A control box hangs on the side of a plasma table, where conductive dust settles on everything. It needs a lid that opens only with a tool, 100 a year.

Looking at the lid, measure from the box's centre.

- The box is 440 × 320 outside. It has inward lips along its top and bottom edges only, with M4 threads at x = ±150, y = ±149.5.
- A foam gasket, 3 thick and pressed to 2, lies on the rim.
- Cable sockets on the left wall come to within 32 mm of the rim.
- An emergency stop goes at (50, 112) and a reset button at (85, 40). Both need the standard 22.4 hole; the reset also has a key 3 wide, pointing up, that reaches 12.2 from its centre, and needs the standard notch for it, 3.2 wide and reaching 12.9.
- The lid must be earthed by a wire with an M4 ring, near (120, 100).

Both coated surfaces carry about 0.08 mm of paint.

Dust falls on the joint, so the lid is a shallow tray whose edges fold over the box's walls. It is 1.5 mm DC01, laser-cut, folded on four sides and powder coated.

It measures 444 × 324 outside, which leaves 0.5 mm all round, or 0.34 after both coats. The edges are 20 deep. With the gasket pressed they overlap the walls by 16.5, well short of the sockets, and they stiffen the sheet between its screws.

Four 4.5 mm holes match the threads in the lips; the side walls have none. The two button holes are 22.4, and the reset's has the notch for its key, so that the button cannot turn. Both holes are plugged while the lid is coated, because paint would narrow the notch to 3.04 and leave the key only 0.04.

A 4 mm hole takes a pressed-in earth stud. Its seat is masked, because paint there would break the earth path.

The model, in CadQuery:

```python
"""Box lid, drawn face down about its centre: the outer face is on z = 0 and the edges rise toward the box.

Seen from outside, y points down, so heights above the box's centre are negative here.
"""

import cadquery as cq

SIDES = (-1, 1)
SKIN = 1.5  # sheet thickness, and the inside radius of the bends
CLEAR = {3: 3.4, 4: 4.5, 5: 5.5, 6: 6.6, 8: 9, 10: 11}  # ISO 273 medium clearance holes
BUTTON_HOLE = 22.4
BUTTON_NOTCH_W = 3.2
BUTTON_NOTCH_REACH = 24.1
BOX_W = 440
BOX_H = 320
LID_GAP = 0.5
LID_FLANGE = 20
LID_SCREWS = [(sx * 150, sy * (BOX_H / 2 - 10.5)) for sx in SIDES for sy in SIDES]
LID_STUD = (120, 100)
STOP_AT = (50, 112)
RESET_AT = (85, 40)


def channel(plane, width, length, high):
    """A sheet on z = 0 with two opposite edges folded up, width over the flanges."""
    x, bend = width / 2, 2 * SKIN
    return (
        cq.Workplane(plane)
        .moveTo(bend - x, 0)
        .lineTo(x - bend, 0)
        .tangentArcPoint((x, bend), relative=False)
        .lineTo(x, high)
        .lineTo(x - SKIN, high)
        .lineTo(x - SKIN, bend)
        .tangentArcPoint((x - bend, SKIN), relative=False)
        .lineTo(bend - x, SKIN)
        .tangentArcPoint((SKIN - x, bend), relative=False)
        .lineTo(SKIN - x, high)
        .lineTo(-x, high)
        .lineTo(-x, bend)
        .tangentArcPoint((bend - x, 0), relative=False)
        .close()
        .extrude(length / 2, both=True)
    )


def pan(length, width, high):
    """A sheet on z = 0 with its four edges folded up."""
    bend = 2 * SKIN
    return channel("YZ", width, length - 2 * bend, high).union(
        channel("XZ", length, width - 2 * bend, high)
    )


def holes(points, diameter):
    """Cutters through the sheet."""
    return cq.Workplane("XY", origin=(0, 0, -SKIN)).pushPoints(points).circle(diameter / 2).extrude(3 * SKIN)


grown = 2 * (LID_GAP + SKIN)
notch = BUTTON_NOTCH_REACH - BUTTON_HOLE / 2
lid = (
    pan(BOX_W + grown, BOX_H + grown, LID_FLANGE)
    .cut(holes(LID_SCREWS, CLEAR[4]))
    .cut(holes([(x, -y) for x, y in (STOP_AT, RESET_AT)], BUTTON_HOLE))
    .cut(
        cq.Workplane("XY")
        .center(RESET_AT[0], -RESET_AT[1] - notch / 2)
        .rect(BUTTON_NOTCH_W, notch)
        .extrude(SKIN)
    )
    .cut(holes([(LID_STUD[0], -LID_STUD[1])], 4))  # for the earth stud
)

result = lid
```
